Background: a dispensing robot's work table rides on four ball blocks under a fixed dust cover. This part joins table and blocks round the cover. The datum is the middle of the blocks' top plane; x runs along the travel.

- Blocks at x ±39, y ±26 mm, each with four M3 threads on 15 x 20 mm, 3.5 mm deep.
- Belt anchor below: M4 threads at x ±5, y -2.
- The cover is 113 mm wide. Its edges hang down to z = 12 and its top is at 22.
- The table is held by M5 screws at x ±45, y ±65 and located by two 4 mm dowels at x 0, y ±65. Customers' screws may stick out 8 mm below it. Its underside may lie up to 40 mm high.
- End buffers, 10 mm in diameter at y ±42.5, z 4, stand 416 mm apart; travel between them is 304 mm.
- A sensor flag sits on the +x end with M3 screws at y -10 and -17, z 4.
- Load: 100 N, at worst 140 mm to one side.
- 400 a year.

Table seats and block seats must be parallel, so both are milled on one piece of 6061-T6 with no joint between them.

- Length is 416 - 304 = 112 mm, and the buffers strike the ends of the web.
- The web is 10 mm thick, which leaves 2 mm below the cover's edges. The heads of the block and anchor screws are sunk into it.
- Two risers 12 mm thick stand 118 mm apart inside and pass the cover with 2.5 mm each side.
- They are 32 mm high. That puts the table 10 mm above the cover, so an 8 mm screw end still clears.
- With 100 N at 140 mm, one riser carries 100 x 205 / 130 = 158 N. At the outer row of block screws, 29 mm from the riser's middle, this bends the web with 4.6 N m, about 3 MPa. Stiffness and screw depth set the thickness.
- Block screws keep 5 mm of metal under their heads, so M3 x 8 enters the blocks by 3 mm of their 3.5.

The model, in FreeCAD:

```python
"""Saddle. Reaches round both edges of the Y cover to carry the table"""

import math
import FreeCAD as App
import Part
from FreeCAD import Vector

UP = Vector(0, 0, 1)
RIGHT = Vector(1, 0, 0)
G18 = 9.73  # ISO 228 pipe thread G1/8
PITCH = {3: 0.5, 4: 0.7, 5: 0.8, 6: 1, 10: 1, 15: 1.5, 16: 1, 22: 1, 30: 1.5, 51: 1, 54: 1.5, G18: 0.907}
CLEARANCE = {3: 3.4, 4: 4.5, 5: 5.5, 6: 6.6}
COUNTERBORE = {3: 6, 4: 8, 5: 10, 6: 11}
DOWEL_L = 10
DOWEL_PRESS = 3.97
LEAD_IN = 0.3
ANCHOR_SCREW = (5, -2)
BUFFER_L = 20
STRIKE_Z = 4
OVERRUN = 2  # from the end of the working travel to the buffer; the home sensor switches within it
FLAG_SCREW_YS = (-10, -17)
TRAVEL = 300
BED_L = 456
CARRIAGE_L = BED_L - TRAVEL - 2 * (BUFFER_L + OVERRUN)
MGN12 = dict(w=12, h=8, pitch=25, holes=17, length=420, height=13, block=(35, 27), gap=3, screws=(15, 20), thread=3.5)
RAIL_Y = 26
BLOCK_X = 39
BLOCK_GRIP = 5
ANCHOR_GRIP = 4
SADDLE_W, SADDLE_T, SADDLE_H, RISER_T, TABLE_SCREW_Y = 142, 10, 32, 12, 45
RISER_Y = (SADDLE_W - RISER_T) / 2


def pm(half, about=0):
    return about - half, about + half


def grid(*axes):
    """All points that the values given for each axis combine to."""
    points = [()]
    for a in axes:
        values = a if isinstance(a, (tuple, list)) else (a,)
        points = [p + (v,) for p in points for v in values]
    return points


def below(way, points, depth):
    return [Vector(p) - way * depth for p in points]


def core(size):
    return round(size - PITCH[size], 1)


def slab(size, zs):
    return Part.makeBox(size[0], size[1], zs[1] - zs[0], Vector(-size[0] / 2, -size[1] / 2, zs[0]))


def sink(body, way, points, d, angle=90):
    depth = d / 2 / math.tan(math.radians(angle / 2))
    return body.cut([Part.makeCone(0, d / 2, depth, p, way) for p in below(way, points, depth)])


def drill(body, way, points, d, depth, blind=False):
    """Holes into the face that looks along way."""
    ends = below(way, points, depth)
    body = body.cut([Part.makeCylinder(d / 2, depth, p, way) for p in ends])
    if blind:
        body = sink(body, way, ends, d, 118)
    return body


def tap(body, way, points, size, depth):
    body = drill(body, way, points, size, depth)
    return drill(body, way, points, core(size), depth + round(2 * PITCH[size], 1), blind=True)


def counterbore(body, way, points, size, thickness, depth):
    body = drill(body, way, points, CLEARANCE[size], thickness)
    return drill(body, way, points, COUNTERBORE[size], depth)


def ream(body, way, points, d, depth):
    body = drill(body, way, points, d, depth)
    body = sink(body, way, points, d + 2 * LEAD_IN)
    return drill(body, way, points, round(d - 0.2, 1), depth + 1, blind=True)


def block_screws(guide, xs, ys, z):
    return [p for x, y in grid(xs, ys) for p in grid(pm(guide["screws"][0] / 2, x), pm(guide["screws"][1] / 2, y), z)]


def carriage_holes(body, guide, xs, ys, anchor, thickness, flag):
    """For the screws of ball blocks, belt anchor and flag."""
    body = counterbore(body, UP, block_screws(guide, xs, ys, thickness), 3, thickness, thickness - BLOCK_GRIP)
    anchor_screws = grid(pm(ANCHOR_SCREW[0], anchor[0]), anchor[1] + ANCHOR_SCREW[1], thickness)
    body = counterbore(body, UP, anchor_screws, 4, thickness, thickness - ANCHOR_GRIP)
    return tap(body, RIGHT, [(flag[0], flag[1] + y, STRIKE_Z) for y in FLAG_SCREW_YS], 3, 4.8)


saddle = slab((CARRIAGE_L, SADDLE_W), (0, SADDLE_H))
saddle = saddle.cut(slab((CARRIAGE_L, SADDLE_W - 2 * RISER_T), (SADDLE_T, SADDLE_H)))
saddle = carriage_holes(saddle, MGN12, pm(BLOCK_X), pm(RAIL_Y), (0, 0), SADDLE_T, (CARRIAGE_L / 2, 0))
saddle = tap(saddle, UP, grid(pm(TABLE_SCREW_Y), pm(RISER_Y), SADDLE_H), 5, 10)
saddle = ream(saddle, UP, grid(0, pm(RISER_Y), SADDLE_H), DOWEL_PRESS, DOWEL_L / 2)

result = saddle.removeSplitter()
Part.show(result)
```
